Between two longer side pieces of a cable duct, a middle length must carry on the row of openings: seven rack units of 44.45 mm, each divider taking 20 N of cable and keeping 6 mm cables in. With y from the duct's back and z from the rack face, each neighbour offers a socket 101 deep: walls at y 3.5 and 84, floor at z 3.5, ledges at z 10, lips from z 13.3 reaching 6.5 in from the walls. Between the ledges is a channel 37.6 wide, centred on y 40. Its floor has a slot for an M8 bolt with a 24 washer, 39 deep, and a window 22 wide from 58 to 88 deep.

At mid-length sits a cross member's foot, 156 long, at y 3.5 to 23.5, with nibs to ±81.7 at z 11.5 to 14.5 and 5 mm thread-forming screws at ±65, y 55, z 16. V-0 material; 24,000 a year.

The piece is a spine with seven fingers and a tongue at each end, injection moulded in PC-ABS V-0. Fingers start half a pitch from each butting end, so the 44.45 mm pitch runs on over the joint. Their tips are 40 long and leave 4.45 mm gaps.

Each tongue is a trough 37 wide between two raised flanges, 3 thick, which slide between ledges and lips. The trough is about 31 wide inside, so the 24 washer lies on its floor and the rack bolt clamps both pieces.

A latch 24 long and 3 thick is cut free in that floor. Its 1.2 barb drops into the neighbour's window; bending it in costs 1.5 × 3 × 1.2 / 24² = 0.9% strain, and a thumb can push it back out. Two hooks hold the cross member's nibs until its screws are driven into two bosses with cored 4 mm holes.

The model, in FreeCAD:

```python
"""Short side. Seven fingers, and a tongue at each end."""

from math import atan2, degrees, hypot, radians, tan

import FreeCAD as App
import Part
from FreeCAD import Vector

WIDTH = 152
U = 44.45  # rack unit of the 19-inch rack, EIA-310: one finger and one opening a unit
DRAFT, RIB_DRAFT = 1, 0.5
PLAY = 0.3  # between mouldings that slide together
PILOT_D, PILOT_L, PILOT_BOSS = 4, 13, 10
SHORT_UNITS = 7
SHORT = SHORT_UNITS * U
WALL, RIB = 3.5, 2
SPINE_D, SPINE_T, SPINE_R, SPINE_INNER_R = 88, 16, 2.5, 1.5
SEAM = 0.2  # the back stands off y = 0, clear of the gate marks of a second duct that stands back to back with this one
RIB_TOP, BRACE_T, BRACE_RUN = 14, 2.5, 38  # crossed inner ribs that meet the wall behind each finger
FINGER_ROOT, FINGER_END = (14, 15), (11, 6.5)  # height along the row, thickness
FINGER_WALL, FINGER_FLOOR, FINGER_R, FINGER_FLARE, FINGER_SET = 3, 3, 2.5, 4.5, 0.5
TIP_Y, TIP_L, TIP_D, TIP_CORE = 245, 40, 7, 2.4
SOCKET_Y = (WALL, SPINE_D - 4)  # walls of the neighbour's socket, whose front wall is 4 thick
JOINT_Y = 40
RACK_SLOT_AT, RACK_SLOT = 39, (18, 9)  # M8 rack bolt on an ISO 7093 washer of 24, at 4 N m; a post 76 deep takes the slots of one duct, not also those of the duct behind it
CATCH_AT = 58
TONGUE_L, TONGUE_T, TROUGH_W, TROUGH_TOP = 100, 3, 37, 15.5
FLANGE_Z, TONGUE_FIT = 10, 0.05  # the tongue's flanges ride on the socket's ledges, snug between its walls so that the row stays straight
LATCH_L, LATCH_W, LATCH_SLIT, BARB, BARB_L = 24, 18, 2, 1.2, 8
HOOK_SPAN, HOOK_Y, HOOK_WINDOW = 157, 15, (7, 12)
HOOK_T, HOOK_BARB, HOOK_UNDER, HOOK_TOP = 1.5, 1.6, 14.5, 18
ARM_RIM = 3
PIN_X = 65
PIN_Z = WIDTH / 2 - PIN_X
CROSS_H = 156
CROSS_D = 20
RAIL_H = 26
BOLT_Y = (CROSS_H - RAIL_H) / 2
FENCE_Y = WALL + CROSS_D + PLAY
BRACE_RISE = SPINE_D - WALL - FENCE_Y
BRACE_Y = FENCE_Y + (RIB + BRACE_RISE) / 2  # where the inner ribs cross, and the bosses for the cross member's screws stand
SLOPE = tan(radians(DRAFT))
BUTT = -SLOPE * (PIN_Z - WALL)  # a tongue's shoulder lies flat on the drafted end of a long side
ORIGIN, X_AXIS, Z_AXIS = Vector(0, 0, 0), Vector(1, 0, 0), Vector(0, 0, 1)


def span(middle, size):
    return middle - size / 2, middle + size / 2


def row(count):
    """Centres of a row along x, one a rack unit."""
    return [(i - (count - 1) / 2) * U for i in range(count)]


def lowest(shape):
    return min(shape.Faces, key=lambda face: face.CenterOfMass.z)


def highest(shape):
    return max(shape.Faces, key=lambda face: face.CenterOfMass.z)


def drafted(plan, z0, z1, flare=0):
    """A plan raised or sunk from z0 to z1, narrowing as it goes.

    The plan runs counterclockwise. Its re-entrant corners are rounded to the radius flare.
    """
    corners = [Vector(x, y, z0) for x, y in plan]
    inward = [Z_AXIS.cross(b - a).normalize() for a, b in zip(corners, corners[1:] + corners[:1])]
    narrowing, rise = SLOPE * abs(z1 - z0), Vector(0, 0, z1 - z0)
    faces, rims, posts = [], ([], []), []

    for corner, before, after in zip(corners, inward[-1:] + inward[:-1], inward):
        mitre = (before + after) * (1 / (1 + before.dot(after)))
        if flare and before.cross(after).z < 0:
            centre = corner - mitre * flare
            ways = (before, (before + after).normalize(), after)
            post = [(centre + way * flare, centre + way * (flare + narrowing) + rise) for way in ways]
            line = Part.LineSegment(*post[0]).toShape()
            faces.append(line.revolve(centre, Vector(0, 0, -1), degrees(before.getAngle(after))))
        else:
            post = [(corner, corner + mitre * narrowing + rise)]
        posts.append(post)

    for here, there in zip(posts, posts[1:] + posts[:1]):
        if len(here) == 3:
            for rim, points in zip(rims, zip(*here)):
                rim.append(Part.Arc(*points).toShape())
        (a, b), (c, d) = here[-1], there[0]
        rims[0].append(Part.LineSegment(a, c).toShape())
        rims[1].append(Part.LineSegment(b, d).toShape())
        faces.append(Part.Face(Part.makePolygon([a, c, d, b, a])))

    faces += [Part.Face(Part.Wire(rim)) for rim in rims]
    return Part.Solid(Part.Shell(faces))


def pad(xs, ys, z0, z1):
    """A drafted block or window."""
    (x0, x1), (y0, y1) = sorted(xs), sorted(ys)
    return drafted([(x0, y0), (x1, y0), (x1, y1), (x0, y1)], z0, z1)


def slot(at, size, z0, z1):
    """A drafted slot with round ends."""
    reach, r = (size[0] - size[1]) / 2, size[1] / 2
    (low, r_low), (high, r_high) = sorted([(z0, r), (z1, r - SLOPE * abs(z1 - z0))])
    section = Part.makePolygon(
        [
            Vector(-reach, -r_low, low),
            Vector(-reach, r_low, low),
            Vector(-reach, r_high, high),
            Vector(-reach, -r_high, high),
            Vector(-reach, -r_low, low),
        ]
    )
    middle = Part.Face(section).extrude(Vector(2 * reach, 0, 0))
    half = Part.makeCone(r_low, r_high, high - low, Vector(0, 0, low), Z_AXIS, 180)
    right = half.rotated(ORIGIN, Z_AXIS, -90).translated(Vector(reach, 0, 0))
    left = half.rotated(ORIGIN, Z_AXIS, 90).translated(Vector(-reach, 0, 0))
    return middle.fuse([right, left]).translated(Vector(at[0], at[1], 0))


def block(at, normal, size, depth):
    """A square block that stands on the plane through a point."""
    box = Part.makeBox(size, size, depth, Vector(-size / 2, -size / 2, 0))
    box.Placement = App.Placement(at, App.Rotation(Z_AXIS, normal))
    return box


def pilot():
    """The cored hole for a frame screw, down from z = 0."""
    lean = tan(radians(RIB_DRAFT)) * PILOT_L / 2
    return Part.makeCone(PILOT_D / 2 - lean, PILOT_D / 2 + lean, PILOT_L, Vector(0, 0, -PILOT_L))


def rod(length, diameter):
    """A rod along x with ball ends."""
    r = diameter / 2
    straight, bulge = length / 2 - r, r * 0.5**0.5
    left, right = Vector(-length / 2, 0, 0), Vector(length / 2, 0, 0)
    a, b = Vector(-straight, -r, 0), Vector(straight, -r, 0)
    profile = Part.Wire(
        [
            Part.Arc(left, Vector(-straight - bulge, -bulge, 0), a).toShape(),
            Part.LineSegment(a, b).toShape(),
            Part.Arc(b, Vector(straight + bulge, -bulge, 0), right).toShape(),
            Part.LineSegment(right, left).toShape(),
        ]
    )
    return Part.Face(profile).revolve(ORIGIN, X_AXIS, 360)


def finger():
    """A tapered channel, open toward the rack and rounded toward the cables, with a T-shaped tip."""
    root, end, heel = FINGER_ROOT[0] / 2, FINGER_END[0] / 2, SPINE_D - 0.5
    top = Vector(0, SPINE_D, FINGER_ROOT[1])
    normal = Vector(0, FINGER_ROOT[1] - FINGER_END[1], TIP_Y - SPINE_D).normalize()

    half = [(root + FINGER_FLARE + 2, SPINE_D - 10), (root + FINGER_FLARE + 2, heel), (root, heel), (end, TIP_Y)]
    plan = [*half, *[(-x, y) for x, y in reversed(half)]]

    half = [(root - FINGER_WALL, SPINE_D + 0.5), (end - FINGER_WALL, TIP_Y - TIP_D / 2 - 1)]
    groove = [*half, *[(-x, y) for x, y in reversed(half)]]
    channel = drafted(groove, FINGER_SET, SPINE_T).cut(
        block(top - normal * FINGER_FLOOR, normal, 2 * TIP_Y, SPINE_T)
    )

    part = (
        drafted(plan, WALL, SPINE_T + 1, FINGER_FLARE)
        .fuse(drafted(plan, WALL, FINGER_SET, FINGER_FLARE))
        .cut(block(top, normal, 2 * TIP_Y, SPINE_T))
    )

    def flanks(face):
        return [edge for edge in face.Edges if heel - 1 < edge.CenterOfMass.y < TIP_Y - 1]

    part = part.makeFillet(FINGER_R, flanks(highest(part)))
    part = part.makeFillet(1, flanks(lowest(part)))
    return (
        part.cut(Part.makeBox(100, 50, 100, Vector(-50, SPINE_D - SPINE_R - 50, -50)))
        .cut(channel)
        .fuse(rod(TIP_L, TIP_D).translated(Vector(0, TIP_Y, WALL)))
        .cut(slot((0, TIP_Y), (TIP_L - TIP_D, TIP_CORE), WALL + TIP_D / 2 + 0.5, FINGER_WALL))  # cored from the inside
    )


def hook_window(seat):
    """The pair of windows through which the mould forms the undersides of two hooks."""
    return [pad(span(seat + way * HOOK_SPAN / 2, HOOK_WINDOW[0]), span(HOOK_Y, HOOK_WINDOW[1]), 0, HOOK_UNDER) for way in (1, -1)]


def side(units, seats, room, ribbed):
    """Spine and fingers, hollow over the length room, ribbed over the length ribbed, with hooks and bosses for a cross member at each seat."""
    xs, far, hole = span(0, units * U), (HOOK_SPAN + HOOK_WINDOW[0]) / 2, pilot()

    lead = Vector(-HOOK_TOP + HOOK_UNDER + 1, 0, HOOK_BARB - 0.4)
    hook = pad((far - HOOK_BARB, far + HOOK_T), span(HOOK_Y, HOOK_WINDOW[1]), 0, HOOK_TOP).cut(
        block(Vector(far, 0, HOOK_TOP), lead, 100, 10)
    )

    bar = pad(span(0, hypot(BRACE_RUN, BRACE_RISE)), span(0, BRACE_T), WALL, RIB_TOP)
    angle = degrees(atan2(BRACE_RISE, BRACE_RUN))
    brace = bar.rotated(ORIGIN, Z_AXIS, angle).fuse(bar.rotated(ORIGIN, Z_AXIS, -angle))

    part = pad(xs, (SEAM, SPINE_D), WALL, 0).fuse(pad(xs, (SEAM, SPINE_D), WALL, SPINE_T))
    part = part.makeFillet(SPINE_R, [max(lowest(part).Edges, key=lambda edge: edge.CenterOfMass.y)])
    part = part.makeFillet(SPINE_INNER_R, [max(highest(part).Edges, key=lambda edge: edge.CenterOfMass.y)])
    part = part.cut(
        pad(span(0, room), (WALL - SLOPE * (SPINE_T - WALL), SPINE_D - WALL + SLOPE * (SPINE_T - WALL)), SPINE_T, WALL)
    )
    part = part.fuse(pad(span(0, ribbed), (FENCE_Y, FENCE_Y + RIB), WALL, RIB_TOP))
    for x in row(int(ribbed / U)):
        part = part.fuse(brace.translated(Vector(x, BRACE_Y, 0)))

    boss = Part.makeCone(PILOT_BOSS / 2 + SLOPE * (SPINE_T - WALL), PILOT_BOSS / 2, SPINE_T - WALL)
    for seat in seats:
        for h in (hook, hook.mirror(ORIGIN, X_AXIS)):
            part = part.fuse(h.translated(Vector(seat, 0, 0)))
        for window in hook_window(seat):
            part = part.cut(window)
        for x in (seat - BOLT_Y, seat + BOLT_Y):
            part = part.fuse(boss.translated(Vector(x, BRACE_Y, WALL)))
            part = part.cut(hole.translated(Vector(x, BRACE_Y, SPINE_T)))

    one = finger()
    for x in row(units):
        part = part.fuse(one.translated(Vector(x, 0, 0)))
    return part


def tongue():
    """A trough between two raised flanges. It reaches from x = 0 into the socket of a long side; its latch drops into the window there."""
    edge, free, floor = SLOPE * PIN_Z + TONGUE_FIT, -CATCH_AT - PLAY, WALL + TONGUE_T
    ys = span(JOINT_Y, LATCH_W)
    low, high = SOCKET_Y[0] + edge, SOCKET_Y[1] - edge
    flanges = [
        (1, low),
        (1, high),
        (3 - TONGUE_L, high),
        (-TONGUE_L, high - 3),
        (-TONGUE_L, low + 3),
        (3 - TONGUE_L, low),
    ]
    profile = [(free, WALL), (free - BARB_L, WALL), (free - 2, WALL - BARB), (free, WALL - BARB), (free, WALL)]
    barb = Part.Face(Part.makePolygon([Vector(x, ys[0], z) for x, z in profile])).extrude(Vector(0, LATCH_W, 0))

    part = drafted(flanges, PIN_Z, FLANGE_Z).fuse(drafted(flanges, PIN_Z, FLANGE_Z + TONGUE_T))
    for z in (WALL, TROUGH_TOP):
        part = part.fuse(pad((-TONGUE_L, 1), span(JOINT_Y, TROUGH_W), PIN_Z, z))
    for z in (0, SPINE_T):
        part = part.fuse(pad((BUTT, ARM_RIM - 0.5), (RIB, SPINE_D - WALL), PIN_Z, z))
    return (
        part.cut(pad((TONGUE_T - TONGUE_L, 0.4), span(JOINT_Y, TROUGH_W - 2 * TONGUE_T), SPINE_T, floor))
        .cut(slot((-RACK_SLOT_AT, JOINT_Y), RACK_SLOT, floor, WALL))
        .cut(pad((free - LATCH_L, free + LATCH_SLIT), span(JOINT_Y, LATCH_W + 2 * LATCH_SLIT), floor, WALL))
        .fuse(pad((free - LATCH_L - 1, free), ys, WALL, floor))
        .fuse(barb)
    )


joint = tongue()
result = (
    side(SHORT_UNITS, (0,), SHORT - 2 * WALL, SHORT - 2)
    .fuse(joint.translated(Vector(-SHORT / 2, 0, 0)))
    .fuse(joint.mirror(ORIGIN, X_AXIS).translated(Vector(SHORT / 2, 0, 0)))
    .removeSplitter()
)
Part.show(result)
```
